This is the magnet body of a 24 V motor brake: it must pull a steel ring 111 mm across over a 0.2 mm gap against six springs, 534 N in all when open, and 12,000 are needed a year. Its back bears on a land 90 to 108 mm across inside a 112 mm pilot, round a hub of 58 mm with a rib at 90 degrees that is 4 mm wide and reaches radius 31.2 mm at its front end, and grows with its draft to 4.5 mm and radius 31.4 mm at the land, and three M5 screws hold it from behind on a 100 mm circle at 30, 150 and 270 degrees. On its front, 18.5 mm from the land, come a coil ring of 73.4 to 90.6 mm, 12.2 mm long, with leads leaving at 82 degrees, six 7 mm springs, 13.2 mm long when the brake is shut, on a 101.5 mm circle from 45 degrees in steps of 60, and three spacers with M4 screws on a 100 mm circle at 60, 180 and 300 degrees.

The body is a magnetic circuit first, so I press it from soft iron powder and sinter it. The coil groove, spring pockets and lead slot all open to the front and come out of the press.

The groove runs from 73 to 91 mm and is 13 mm deep. It leaves an inner pole of 1,450 mm² and a back 5.5 mm thick, with 1,260 mm² where the flux turns. Pulling 534 N takes about 0.8 T in that pole and 0.9 T in the back, well below saturation.

The spring pockets are 7.5 mm wide and 13 mm deep, so the springs reach across the gap to the ring.

The outside is ground to 111.94 mm for the pilot, and a notch in the 59 mm bore takes the rib with play. The pole face is ground too, as the spacers stand on it and the gap depends on it, and so is the back, to bear flat on the land. The M4 and M5 threads are blind and lie at different angles, so they never meet.

CAD program (FreeCAD, mm):

```python
"""Brake body. z = 0 is the pole face at the front, and z runs to the back, which bears on the land at z = 18.5; angles run anticlockwise seen from the back."""

import math
import FreeCAD as App
import Part
from FreeCAD import Vector

PITCH = {3: 0.5, 4: 0.7, 5: 0.8, 6: 1}
BRAKE_KEY_W, BRAKE_KEY_R, BRAKE_KEY_PLAY = 4, 31.2, 0.35  # the rib on the hub that clocks the brake
BRAKE_OD, BRAKE_BORE, BRAKE_BODY_L, BRAKE_PILOT_PLAY, BRAKE_EDGE = 112, 59, 18.5, 0.06, 0.3
COIL_GROOVE_ID = 73
COIL_GROOVE_OD = 91
BRAKE_POCKET_DEEP = 13
SPACER_CIRCLE = 100
SPACER_ANGLES = (60, 180, 300)
SPRING_CIRCLE = 101.5
SPRING_ANGLES = range(45, 360, 60)
SPRING_POCKET_D = 7.5
BRAKE_SCREW_CIRCLE, BRAKE_SCREW_ANGLES = 100, (30, 150, 270)
BRAKE_LEAD_ANGLE = 82
BRAKE_LEAD_W = 6
SPACER_TAP = (4, 9.5, 11.5)
BRAKE_TAP = (5, 9.5, 12)


def slope(degrees):
    return math.tan(math.radians(degrees))


def polar(r, degrees):
    return r * math.cos(math.radians(degrees)), r * math.sin(math.radians(degrees))


def on_circle(d, angles, z=0):
    return [Vector(*polar(d / 2, a), z) for a in angles]


def revolved(corners):
    """A round feature from its half section (radius, z), revolved about z."""
    points = [Vector(r, 0, z) for r, z in corners]
    face = Part.Face(Part.makePolygon(points + points[:1]))
    return face.revolve(Vector(0, 0, 0), Vector(0, 0, 1), 360)


def ring(inside, outside, start, end):
    return revolved([(inside / 2, start), (outside / 2, start), (outside / 2, end), (inside / 2, end)])


def blind_thread(size, threaded, drilled):
    """What drill and tap take away, from z = 0 down."""
    core = (size - PITCH[size]) / 2
    return revolved([(0, 0), (size / 2, 0), (size / 2, -threaded), (core, -threaded), (core, -drilled), (0, -drilled - core * slope(31))])


def brake_key(length, play=0):
    width = BRAKE_KEY_W + 2 * play
    key = Part.makeBox(width, width, length, Vector(-width / 2, BRAKE_KEY_R + 2 * play - width, 0))
    return key.makeFillet(0.8, [e for e in key.Edges if e.BoundBox.ZLength > length / 2])


SPACERS, SPRINGS = on_circle(SPACER_CIRCLE, SPACER_ANGLES), on_circle(SPRING_CIRCLE, SPRING_ANGLES)


def radial_slot(start, width, angle, depth):
    """A slot with a round end at radius start, open to the rim of the brake."""
    r = width / 2
    end = start + BRAKE_OD / 2
    round_end = Part.Arc(Vector(start + r, r, 0), Vector(start, 0, 0), Vector(start + r, -r, 0)).toShape()
    sides = Part.makePolygon([Vector(start + r, -r, 0), Vector(end, -r, 0), Vector(end, r, 0), Vector(start + r, r, 0)])
    slot = Part.Face(Part.Wire([round_end] + sides.Edges)).extrude(Vector(0, 0, depth))
    return slot.rotated(Vector(0, 0, 0), Vector(0, 0, 1), angle)


BRAKE_OUTSIDE = [((BRAKE_OD - BRAKE_PILOT_PLAY) / 2 - x, z) for x, z in ((0, 0), (0, BRAKE_BODY_L - BRAKE_EDGE), (BRAKE_EDGE, BRAKE_BODY_L))]

body = revolved([(BRAKE_BORE / 2, 0), *BRAKE_OUTSIDE, (BRAKE_BORE / 2, BRAKE_BODY_L)])
body = body.cut(brake_key(BRAKE_BODY_L, BRAKE_KEY_PLAY))
body = body.cut(ring(COIL_GROOVE_ID, COIL_GROOVE_OD, 0, BRAKE_POCKET_DEEP))
for p in SPRINGS:
    body = body.cut(Part.makeCylinder(SPRING_POCKET_D / 2, BRAKE_POCKET_DEEP, p))
body = body.cut(radial_slot(COIL_GROOVE_ID / 2 + 1, BRAKE_LEAD_W, BRAKE_LEAD_ANGLE, BRAKE_POCKET_DEEP))
for p in SPACERS:
    upward = App.Placement(p, App.Rotation(Vector(1, 0, 0), 180))
    body = body.cut(blind_thread(*SPACER_TAP).transformed(upward.toMatrix()))
for p in on_circle(BRAKE_SCREW_CIRCLE, BRAKE_SCREW_ANGLES, BRAKE_BODY_L):
    body = body.cut(blind_thread(*BRAKE_TAP).translated(p))

result = body.removeSplitter()
Part.show(result)
```
